This is the magnet body of a 24 V spring-applied brake, 20,000 a year. Zero is its pole face, rearward positive; 90° is up.

- Armature: 85 mm disc with a 26.5 mm bore, 0.15 mm in front when the brake is closed.
- Springs: six, 6.5 mm outside, 98 N each at 12.2 mm length, on a 76 mm circle at 0° and every 60°. They press on the armature.
- Coil, taped: 44 mm bore, 66.4 mm outside, 11.4 mm long, potted in. Leads leave rearward at 29.8 mm radius, 108°, through a pressed-in silicone sleeve, 3.5 mm outside.
- Spacers: six, 7.2 mm outside and 9.15 mm long, on the same circle at 30° and every 60°. They stand on a plate 7.65 mm in front of the pole face. M4 screws pass through at 30°, 150° and 270°; M3 screws from the plate end here at the other three.
- Rear shield: an 86 mm bore, reaching back to 4.85.
- Encoder: centres in a 26.5 mm bore from the rear, with three M3 screws on a 38 mm circle at 90°, 210° and 330°.
- Shaft: turns in the same bore; the 25 mm neck of its brake hub reaches back to 1.35.

The body carries flux and locates the encoder. Sintered steel gives the coil groove in one pressing; pilot and bore are then turned in one holding, so encoder and shield share an axis.

The groove is 44 to 67 mm across and 12 mm deep. That leaves an inner pole of 969 mm² and, after the pockets, seats and rim chamfer, an outer one of about 1680 mm². With 1.0 T in the inner pole, the two pull 386 + 223 = 609 N, which already balances the springs' 588 N. The 18.35 mm thickness leaves a 6.35 mm floor, which passes flux through π × 44 × 6.35 = 878 mm², close to the inner pole.

Spring pockets are 12.05 mm deep, the spring's length less the gap. Spacer seats are sunk 9.15 - 7.65 = 1.5 mm from the ground pole face, so that face sets the stroke. The pilot is 85.97 mm in the 86 mm bore.

The part in OpenSCAD (millimetres):

```openscad
// Brake body. z = 0 is the pole face.

$fn = 96;
eps = 0.01;

LEAD = 0.5;  // lead-in chamfers
REAR_BEARING = [20, 47, 14];  // the motor's rear bearing, 6204
REAR_BEARING_AT = 81;  // stations from here to POLE_AT count from the motor's flange face
PASS_ANGLE = 108;
BRAKE_D = 86;
BRAKE_BORE = 26.5;
BRAKE_PLAY = 0.03;
BRAKE_PILOT_L = 5.5;
BRAKE_BODY_D = 86.5;
BRAKE_FROM = REAR_BEARING_AT + REAR_BEARING[2];
BRAKE_TO = 124;
BRAKE_PLATE_T = 3;
DISC_T = 3;
ARMATURE_T = 4.5;
AIR_GAP = 0.15;
DISC_AT = BRAKE_FROM + BRAKE_PLATE_T;
ARMATURE_AT = DISC_AT + DISC_T;
POLE_AT = ARMATURE_AT + ARMATURE_T + AIR_GAP;
BRAKE_BODY_T = BRAKE_TO - POLE_AT;
BRAKE_PCD = 76;
BRAKE_HOLE = 4.4;
TRIO = [30, 150, 270];  // angles of the brake's M4 screws
BETWEEN = [90, 210, 330];  // and of those of brake plate and encoder base
PLATE_THREAD_L = 9;
SEAT_D = 7.3;
SEAT_DEEP = 1.5;
SPRING_ANGLES = [0, 60, 120, 180, 240, 300];
SPRING_L = 12.2;
SPRING_POCKET = 6.8;
COIL_IN = 44;
COIL_OUT = 67;
COIL_DEEP = 12;
COIL_EXIT_AT = 29.8;
SLEEVE_HOLE = 3.4;
BASE_PCD = 38;
BASE_THREAD_L = 6.5;
BRAKE_PILOT_R = (BRAKE_D - BRAKE_PLAY) / 2;
BRAKE_PILOT = [
    [BRAKE_PILOT_R - LEAD, 0],
    [BRAKE_PILOT_R, LEAD],
    [BRAKE_PILOT_R, BRAKE_PILOT_L],
    [BRAKE_BODY_D / 2, BRAKE_PILOT_L + LEAD]
];

// What a wall of that length gives way at that draft.
function lean(length, angle) = length * tan(angle);

// Children at each of the angles on that radius.
module polar(radius, angles) {
    for (a = angles)
        translate([radius * cos(a), radius * sin(a), 0])
            children();
}

// A blind hole from z = 0 down, with the drill's point.
module drill_hole(diameter, depth, point = 140) {
    r = diameter / 2;
    rotate_extrude()
        polygon([[0, eps], [r, eps], [r, -depth], [0, -depth - lean(r, 90 - point / 2)]]);
}

// A blind tapped hole from z = 0 down: the thread at its major diameter, the core three pitches further.
module tapped_hole(d, pitch, length) {
    drill_hole(d - pitch, length + 3 * pitch);
    translate([0, 0, -length])
        cylinder(d = d, h = length + eps);
}

module blank() {
    r = BRAKE_BODY_D / 2;
    rotate_extrude($fn = 192)
        polygon(concat(
            [
                [BRAKE_BORE / 2, 0],
                [COIL_IN / 2, 0],
                [COIL_IN / 2, COIL_DEEP],
                [COIL_OUT / 2, COIL_DEEP],
                [COIL_OUT / 2, 0]
            ],
            BRAKE_PILOT,
            [
                [r, BRAKE_BODY_T],
                [BRAKE_BORE / 2 + LEAD, BRAKE_BODY_T],
                [BRAKE_BORE / 2, BRAKE_BODY_T - LEAD]
            ]
        ));
}

difference() {
    blank();

    // spring pockets
    polar(BRAKE_PCD / 2, SPRING_ANGLES)
        translate([0, 0, -eps])
            cylinder(d = SPRING_POCKET, h = SPRING_L - AIR_GAP + eps);

    // spacer seats
    polar(BRAKE_PCD / 2, concat(TRIO, BETWEEN))
        translate([0, 0, -eps])
            cylinder(d = SEAT_D, h = SEAT_DEEP + eps);

    // brake screws
    polar(BRAKE_PCD / 2, TRIO)
        translate([0, 0, -eps])
            cylinder(d = BRAKE_HOLE, h = BRAKE_BODY_T + 2 * eps);

    // brake plate threads
    polar(BRAKE_PCD / 2, BETWEEN)
        translate([0, 0, SEAT_DEEP])
            rotate([180, 0, 0])
                tapped_hole(3, 0.5, PLATE_THREAD_L);

    // encoder base threads
    polar(BASE_PCD / 2, BETWEEN)
        translate([0, 0, BRAKE_BODY_T])
            tapped_hole(3, 0.5, BASE_THREAD_L);

    // coil exit
    polar(COIL_EXIT_AT, [PASS_ANGLE])
        translate([0, 0, -eps])
            cylinder(d = SLEEVE_HOLE, h = BRAKE_BODY_T + 2 * eps);
}
```
